- Body of a small vice for a router's bed, with the fixed jaw and the thread for the clamping screw.
- Heights are from the ways on which the moving jaw slides.
- The moving jaw is 19 mm thick, 66 mm wide and 21 mm high. A tongue under its middle, 9 mm long and 19.7 mm wide, its corners chamfered by 2 mm, reaches down 9.2 mm. A keeper below it, 17 x 32 x 3 mm, its corners rounded to 4 mm, stops it from lifting, and the keeper's screw heads end at -16.2 mm.
- The M12 clamping screw runs 9 mm above the ways.
- Opening: at least 65 mm.
- The bed has T-slots for M6 at 30 mm pitch, parallel to the jaw faces.
- The cutter pushes with up to 50 N. Chips.
- 500 a year.

Clamping pushes the fixed jaw and the screw's boss apart, so both belong in one stiff piece. Grey iron, sand cast, gives that shape at 500 a year. The sides have 1.5° of draft, and at least 2 mm of stock is left on the base, ways, jaw face and jaw top for milling.

The ways stand 21 mm above the base, which leaves 4.8 mm between the keeper's screws and the bed. They are 93 mm long, so the 19 mm jaw opens to 74 mm. A window 20 mm wide guides the tongue. From below, a channel 36 mm wide and 12 mm deep leaves ledges 9 mm thick for the keeper to run under, with 0.2 mm of play.

Above the ways the fixed jaw is at least 20 mm thick. The boss gives the M12 screw nearly 19 mm of thread.

The flange is about 136 mm square and 7 mm thick. Its four slots are 56 x 9 mm. A bolt can shift by 47 mm in each, more than the bed's pitch, so every slot meets at least one T-slot.

The model, in build123d:

```python
"""Vice body. z = 0 is the underside of its base; the ways lie at z = 21."""

from build123d import *

UP = (Align.CENTER, Align.CENTER, Align.MIN)
DOWN = (Align.CENTER, Align.CENTER, Align.MAX)
VICE_BASE, VICE_FLANGE_T, VICE_R, DRAFT, VICE_STOCK, VICE_CORNER = 136, 7, 4, 1.5, 2, 6
VICE_SLOT_X, VICE_SLOT_Y, VICE_SLOT_L, VICE_SLOT_W = 31, 54, 56, 9
JAW_W, JAW_T, JAW_TOP, WAY_Z = 66, 19, 42, 21
VICE_BED_END = 67
FIXED_FACE = -VICE_BED_END + JAW_T + 2
BOSS_L, BOSS_W = 20, 28
WINDOW_W, WINDOW_END, CHANNEL_W, CHANNEL_END, CHANNEL_Z = 20, 45, 36, 47, 12
VICE_SCREW_D = 12
VICE_SCREW_Z = 30


def face_at(origin, normal, x_dir=None):
    """A place whose z points out of a face, for a hole."""
    return Plane(origin=origin, x_dir=x_dir, z_dir=normal).location


def vice_casting(stock=0):
    """The body as it leaves the sand, with stock on the faces that are milled."""
    blocks = [(-VICE_BED_END, VICE_BED_END, JAW_W, WAY_Z + stock, DRAFT), (-VICE_BED_END, FIXED_FACE + stock + 1, JAW_W, JAW_TOP + stock, DRAFT), (VICE_BED_END - BOSS_L, VICE_BED_END, BOSS_W + 1, JAW_TOP, DRAFT)]
    with BuildPart() as body:
        with BuildSketch(Plane.XY.offset(-stock)):
            RectangleRounded(VICE_BASE, VICE_BASE, VICE_R)
        extrude(amount=VICE_FLANGE_T + stock, taper=DRAFT)
        for x0, x1, width, top, draft in blocks:
            with BuildSketch(Plane.XY.offset(VICE_FLANGE_T)):
                with Locations(((x0 + x1) / 2, 0)):
                    Rectangle(x1 - x0, width)
            extrude(amount=top - VICE_FLANGE_T, taper=draft)
        roots = body.edges().filter_by(Axis.X).filter_by_position(Axis.Z, VICE_FLANGE_T, VICE_FLANGE_T).filter_by_position(Axis.Y, -JAW_W / 2 - 1, JAW_W / 2 + 1)
        fillet(roots.filter_by_position(Axis.X, -1, 1), 3)
        ways = body.edges().filter_by_position(Axis.Z, WAY_Z + stock, WAY_Z + stock)
        fillet(ways.filter_by_position(Axis.Y, -BOSS_W, BOSS_W).filter_by_position(Axis.X, FIXED_FACE, VICE_BED_END - 2), 2)
    return body.part


with BuildPart() as body:
    add(vice_casting(VICE_STOCK))
    Box(2 * VICE_BASE, 2 * VICE_BASE, 5, align=DOWN, mode=Mode.SUBTRACT)
    with Locations((0, 0, JAW_TOP)):
        Box(VICE_BASE, VICE_BASE, 5, align=UP, mode=Mode.SUBTRACT)
    with Locations((FIXED_FACE, 0, WAY_Z)):  # the ways and the fixed jaw's face
        Box(VICE_BED_END - BOSS_L - FIXED_FACE, VICE_BASE, JAW_TOP, align=(Align.MIN, Align.CENTER, Align.MIN), mode=Mode.SUBTRACT)
    with BuildSketch():
        RectangleRounded(2 * CHANNEL_END, CHANNEL_W, VICE_CORNER)
    extrude(amount=CHANNEL_Z, mode=Mode.SUBTRACT)
    with BuildSketch():
        RectangleRounded(2 * WINDOW_END, WINDOW_W, VICE_CORNER)
        with GridLocations(2 * VICE_SLOT_X, 2 * VICE_SLOT_Y, 2, 2):
            SlotOverall(VICE_SLOT_L, VICE_SLOT_W)
    extrude(amount=WAY_Z, mode=Mode.SUBTRACT)
    with Locations(face_at((VICE_BED_END, 0, VICE_SCREW_Z), (1, 0, 0))):
        Hole(VICE_SCREW_D / 2, BOSS_L + 1)  # M12

result = body.part
```
